This arm carries one rear motor of a quadcopter; the same piece must serve left and right. Positions are in mm from the middle of the four motors, x to the left and y aft. The motor's axis is at (168, 138), and its foot takes four M3 screws on a 16 or 19 circle, at 45° to the arm. A screw with a 5.7 head in the motor's centre must be reached from below. Two flat plates clamp the root out to about x 42, with M3 screws at (24, -25) and (31.5, 8). The root meets its twin at x = 0, where both fit round a key with half-outline (0, -21.2), (10.5, -20), (14, -24.5), (9, -34), (0, -34), its corners rounded 1.6 and its sides then set in by 0.05 all round. A lead sleeve 8.5 wide lies along the top. Full thrust is 40 N upward, and the tip should bend less than 2 mm. We need 2,000 a year, for outdoor use.

Bending decides this arm, not strength. From the clamp to the motor is about 187 mm. I rout it from 7.5 mm 7075 plate, 26 mm wide at the clamp and tapering to 14 mm near the motor, where the moment is small. Taken as 23 mm wide, since the width near the clamp counts most, it bends 40 × 187³ / (3 × 71,700 × 809) = 1.5 mm. The stress at the clamp is 40 × 187 / (26 × 7.5² / 6) = 31 MPa.

Every cut goes straight through, so the piece turned over is the opposite arm. The root screws have close 3.1 mm holes, so that the arm can't rock. Four radial slots, 3.2 mm wide, take both motor circles. An 8 mm hole in the middle lets a key reach the motor's centre screw. The butt end stops 0.1 mm short of the centre line, so that the key sets the arm and not the end face. Inside corners are rounded to at least 1.6 mm, which a 3 mm cutter can follow.

CAD program (CadQuery, mm):

```python
"""Rear arm, drawn as the left one. The origin is on the motor's axis, at the arm's underside; x points outward along the arm, 47.5 degrees from the craft's left toward aft, and z up."""

import math
import cadquery as cq

ARM_T = 7.5
M3_HOLE = 3.2
ARM_HOLE = 3.1  # close, so that an arm can't rock
ARM_R = 1.6
MOTOR_X, MOTOR_Y = 168, 138
REAR_SWEEP = 47.5
REAR_POST = (24, -25)
REAR_NUT = (31.5, 8)
CENTRE_NUTS = [(0, -96.5), (0, -23)]
BUTT_GAP = 0.1
NOTCH = [(BUTT_GAP, 1.8), (10.5, 3), (14, -1.5), (9, -11), (9.5, -13.5)]  # dovetail in the rear root, about the centre nut
REAR_ROOT = [(40.5, 18.2), (32, 18.5), (19.5, 5, 6), (17, -10.5, 7), (BUTT_GAP, -10.5), *[(x, CENTRE_NUTS[1][1] + y) for x, y in NOTCH], (26, -38.5)]
MOTOR_PAD = [(-19, 7.2, 12), (-12.5, 11), (-5.5, 12.8), (-2, 9.6), (3.5, 13, 3), (11.5, 10.5, 3), (14.3, 5, 3), (32, 1.5, 1), (25.8, -7.2), (4, -13.7, 4), (-2, -9.6), (-5.5, -12.8),
             (-12.5, -11), (-19, -7.2, 12)]
PAD_WINDOW = [(11.5, -6.5), (15.5, 0.3), (24, -1), (22.5, -5)]
MOTOR_PCD, SMALL_MOTOR_PCD, SHAFT_HOLE = 19, 16, 8  # 4 x M3 motor foot


def turned(point, degrees):
    c, s = math.cos(math.radians(degrees)), math.sin(math.radians(degrees))
    return (point[0] * c - point[1] * s, point[0] * s + point[1] * c, *point[2:])


def outline(corners, radius):
    """A face through the corners, each rounded by its own radius or the common one."""
    radii = {(x, y): own[0] if own else radius for x, y, *own in corners}
    points = list(radii)
    anticlockwise = sum(a[0] * b[1] - a[1] * b[0] for a, b in zip(points, points[1:] + points[:1])) > 0
    ordered = points if anticlockwise else points[::-1]
    face = cq.Face.makeFromWires(cq.Wire.makePolygon([cq.Vector(x, y, 0) for x, y in ordered], close=True))
    for r in sorted(set(radii.values())):
        face = face.fillet2D(r, [v for v in face.Vertices() if any(math.dist(p, (v.X, v.Y)) < 1e-6 for p in points if radii[p] == r)])
    return cq.Workplane("XY").newObject([face])


def local(p):
    return turned((p[0] - MOTOR_X, p[1] - MOTOR_Y, *p[2:]), -REAR_SWEEP)


def handed(corners):
    return [(u, -v, *r) for u, v, *r in corners]


result = (
    outline([local(p) for p in REAR_ROOT] + handed(MOTOR_PAD), ARM_R)
    .extrude(ARM_T)
    .cut(outline(handed(PAD_WINDOW), ARM_R).extrude(ARM_T))
    .pushPoints([(0, 0)])
    .circle(SHAFT_HOLE / 2)
    .polarArray((MOTOR_PCD + SMALL_MOTOR_PCD) / 4, 45, 360, 4)
    .slot2D((MOTOR_PCD - SMALL_MOTOR_PCD) / 2 + M3_HOLE, M3_HOLE)
    .cutBlind(ARM_T)
    .pushPoints([local(p) for p in (REAR_POST, REAR_NUT)])
    .circle(ARM_HOLE / 2)
    .cutBlind(ARM_T)
)
```
